Backbone of a lifting pick head, 200 a year. In mm: x from the sheet sensor's axis, y up from the head's body, z from that axis toward the frame.
- Body below: M5 at x ±20, 2 mm dowels at x ±25.
- Sensor, 18 in diameter with nuts 24 across flats, rises to y 24.5; its lead bends above.
- Ball carriage on the face at z 5: 34 wide about x -17, steel from y 91.5 to 114.5, M4 x 6 deep at x -30 and -4, y 103. It must sit square.
- Lift block: M4 screws at x 18 and 36, y 42.5; 127 N.
- Cylinder anchor on top, at y 116: M4 at x -23, -13; dowels at x -34, -5.
- M6 stop screw along x at y 19, left of x -48: 130 N leftward. The lever that pushes it swings from x -29.5 to -47, up to y 24.
- Front, all M3: distributor at x ±8, y 74.5; filter at x 0, y 95, 111; cable clip at (-31, 94).

The neighbours lie on four sides of one plane, so I join them with a single plate milled from 6061-T6. It is 10 mm thick because M5 screws enter its lower edge, and that leaves 2.5 mm of metal each side of the thread.

Two feet straddle the sensor with a bay 38 mm high and 29 mm wide at its mouth, which clears the nut and gives the lead room to bend.

Two screws alone would not hold the carriage square. Its side is pressed against a 3 mm shoulder at x -34 by two M3 set screws in a rib opposite, 16 mm apart.

The stop screw sits in a hook beside the left foot. Its arm is 6 mm high, and 130 N at 12 mm below its middle gives about 28 MPa, direct pull included.

Two windows and a stepped outline leave metal only along the lines between fixings, since all of this mass is lifted.

CAD program (build123d, mm):

```python
"""Slide plate."""

from math import radians, tan
from build123d import *

LEAD_IN = 0.3  # at the mouth of each reamed hole
DRILL_POINT = 140
PITCH = {2: 0.4, 3: 0.5, 4: 0.7, 5: 0.8, 6: 1, 8: 1, 10: 1, 18: 1}
CLEAR = {2: 2.4, 3: 3.4, 4: 4.5, 5: 5.5}
COUNTERBORE = {3: 6.5, 4: 8, 5: 10}
BODY_T = 10
BODY_SCREW_X = 20
BODY_DOWEL_X = 25
SLIDE_DOWEL_BORE = 2.05  # takes up the error in the dowels' pitch
BODY_SCREWS = [(-BODY_SCREW_X, 0), (BODY_SCREW_X, 0)]
BODY_DOWELS = [(-BODY_DOWEL_X, 0), (BODY_DOWEL_X, 0)]
HINGE_Y = BODY_T / 2
LEVER_L = 25
TILT_SCREW_D = 6
TILT_SCREW_Y = HINGE_Y + LEVER_L - 1
HOOK_X, HOOK_W = -48, 8
SLIDE_T = 10
SLIDE_H, FOOT_THREAD, ANCHOR_THREAD, SLIDE_DOWEL_DEPTH = 116, 9, 8, 4.5
SLIDE_LEFT, SLIDE_RIGHT = -38, 5.5  # beside the carriage
SLIDE_OUTLINE = [  # x, y, corner radius
    (-27.5, 0, 0), (-14.5, 0, 0), (-14.5, 13, 2), (-21, 19.5, 5), (-21, 38, 5), (14.5, 38, 5), (14.5, 0, 0),
    (32.5, 0, 0), (32.5, 5, 2), (22, 15.5, 5), (22, 31.5, 5), (40, 38, 2), (40, 47.5, 2), (25, 47.5, 5), (12.5, 70, 5),
    (12.5, 79, 2), (SLIDE_RIGHT, 86, 5), (SLIDE_RIGHT, SLIDE_H, 2), (SLIDE_LEFT, SLIDE_H, 2), (SLIDE_LEFT, 89, 2), (-27.5, 83, 5),
    (-27.5, 34, 5), (HOOK_X - HOOK_W, 34, 5), (HOOK_X - HOOK_W, 13, 2), (HOOK_X, 13, 2), (HOOK_X, 28, 5), (-27.5, 28, 5)]
SLIDE_WINDOWS = [
    [(-21, 44, 4), (19, 44, 4), (4, 70, 4), (-21, 70, 4)],
    [(-21, 79, 4), (-2, 79, 4), (-2, 90, 4), (-11, 100, 4), (-21, 100, 4)]]
CABLE_CLIP = (-31, 94)
ANCHOR_SCREW_XS = (-23, -13)
ANCHOR_DOWEL_XS = (-34, -5)  # 2 mm dowels, like those in the lower edge, keep the anchor in line with the plate
RAIL_X = -17
CARRIAGE_W = 34
CARRIAGE_STEEL_L = 23
CARRIAGE_PITCH = 26
CARRIAGE_Y = 113
CARRIAGE_HOLES = [(RAIL_X + i * CARRIAGE_PITCH / 2, CARRIAGE_Y - BODY_T) for i in (-1, 1)]
SLIDE_SINK = 5
DATUM_X, DATUM_H, RIB_X, RIB_H = RAIL_X - CARRIAGE_W / 2, 3, RAIL_X + CARRIAGE_W / 2 + 0.5, 5
SEAT_FROM = CARRIAGE_Y - BODY_T - CARRIAGE_STEEL_L / 2
PUSH_PITCH = 16
PUSH_Z = SLIDE_T / 2 + 2.3
PUSH_YS = [CARRIAGE_Y - BODY_T + i * PUSH_PITCH / 2 for i in (-1, 1)]
LIFT_X = 27
BLOCK_Y = 44
BLOCK_PITCH = 18
BLOCK_SCREW_AT = 8.5
BLOCK_HOLES = [(LIFT_X + i * BLOCK_PITCH / 2, BLOCK_Y + BLOCK_SCREW_AT - BODY_T) for i in (-1, 1)]
DIST_Y = 70
DIST_H = 29
DIST_SCREW_PITCH = 16
DIST_MID_Y = DIST_Y + DIST_H / 2
DIST_HOLES = [(i * DIST_SCREW_PITCH / 2, DIST_MID_Y - BODY_T) for i in (-1, 1)]
STRIP_SCREW_YS = (105, 121)
STRIP_THREAD = 6.5
STRIP_HOLES = [(0, y - BODY_T) for y in STRIP_SCREW_YS]


def rounded(corners):
    """A polygon of (x, y, radius) corners."""
    with BuildSketch() as shape:
        Polygon(*[(x, y) for x, y, _ in corners], align=None)
        for x, y, radius in corners:
            if radius:
                fillet(shape.vertices().sort_by_distance((x, y, 0))[0], radius)
    return shape.sketch


def rod(diameter, start, end, mode=Mode.ADD):
    """A round from start to end along Z of the present locations."""
    with Locations((0, 0, (start + end) / 2)):
        Cylinder(diameter / 2, abs(end - start), mode=mode)


def block(xs, ys, zs, mode=Mode.ADD):
    """A box between two values on each axis."""
    with Locations((sum(xs) / 2, sum(ys) / 2, sum(zs) / 2)):
        Box(*(abs(b - a) for a, b in (xs, ys, zs)), mode=mode)


def core(size):
    """The tapping drill."""
    return round(size - PITCH[size], 2)


def drill_depth(size, thread):
    return thread + 2 * PITCH[size]


def tapped(size, thread):
    """A blind tapped hole at the present locations, which ends in the drill's point."""
    radius, depth = core(size) / 2, drill_depth(size, thread)
    rod(size, 0, -thread, Mode.SUBTRACT)
    rod(core(size), 0, -depth, Mode.SUBTRACT)
    with Locations((0, 0, -depth)):
        Cone(0, radius, radius / tan(radians(DRILL_POINT / 2)), align=(Align.CENTER, Align.CENTER, Align.MAX), mode=Mode.SUBTRACT)


def lead_in(diameter, size=LEAD_IN):
    """A chamfer on the mouth of the hole at the present locations."""
    Cone(diameter / 2 - size, diameter / 2 + size, 2 * size, align=(Align.CENTER, Align.CENTER, Align.MAX), mode=Mode.SUBTRACT)


def facing(origin, normal):
    return Plane(origin=origin, z_dir=normal).location


with BuildPart() as plate:
    extrude(Pos(0, 0, -SLIDE_T / 2) * rounded(SLIDE_OUTLINE), SLIDE_T + RIB_H)
    face, top, far = SLIDE_T / 2, SLIDE_T / 2 + RIB_H, SLIDE_H
    block((-far, far), (0, SEAT_FROM), (face, top), Mode.SUBTRACT)
    block((DATUM_X, RIB_X), (0, far), (face, top), Mode.SUBTRACT)
    block((-far, DATUM_X), (0, far), (face + DATUM_H, top), Mode.SUBTRACT)
    chamfer(plate.edges().filter_by(Axis.Y).filter_by_position(Axis.X, DATUM_X, DATUM_X).sort_by(Axis.Z)[-1], LEAD_IN)
    for window in SLIDE_WINDOWS:
        extrude(rounded(window), SLIDE_T, both=True, mode=Mode.SUBTRACT)
    with Locations(*[facing((x, y, -SLIDE_T / 2), (0, 0, -1)) for x, y in CARRIAGE_HOLES]):
        CounterBoreHole(CLEAR[4] / 2, COUNTERBORE[4] / 2, SLIDE_SINK)
    with Locations(*BLOCK_HOLES):
        Hole(CLEAR[4] / 2)
    with Locations(*DIST_HOLES, CABLE_CLIP):
        Hole(3 / 2)
    with Locations(*[facing((x, y, -SLIDE_T / 2), (0, 0, -1)) for x, y in STRIP_HOLES]):
        tapped(3, STRIP_THREAD)
    with Locations(*[facing((SLIDE_RIGHT, y, PUSH_Z), (1, 0, 0)) for y in PUSH_YS]):
        Hole(3 / 2, SLIDE_RIGHT - RIB_X)
    with Locations(facing((HOOK_X - HOOK_W, TILT_SCREW_Y - BODY_T, 0), (-1, 0, 0))):
        Hole(TILT_SCREW_D / 2, HOOK_W)
    with Locations(*[facing((x, 0, z), (0, -1, 0)) for x, z in BODY_SCREWS]):
        tapped(5, FOOT_THREAD)
    with Locations(*[facing((x, 0, z), (0, -1, 0)) for x, z in BODY_DOWELS], *[facing((x, SLIDE_H, 0), (0, 1, 0)) for x in ANCHOR_DOWEL_XS]):
        Hole(SLIDE_DOWEL_BORE / 2, SLIDE_DOWEL_DEPTH)
        lead_in(SLIDE_DOWEL_BORE)
    with Locations(*[facing((x, SLIDE_H, 0), (0, 1, 0)) for x in ANCHOR_SCREW_XS]):
        tapped(4, ANCHOR_THREAD)

result = plate.part
```
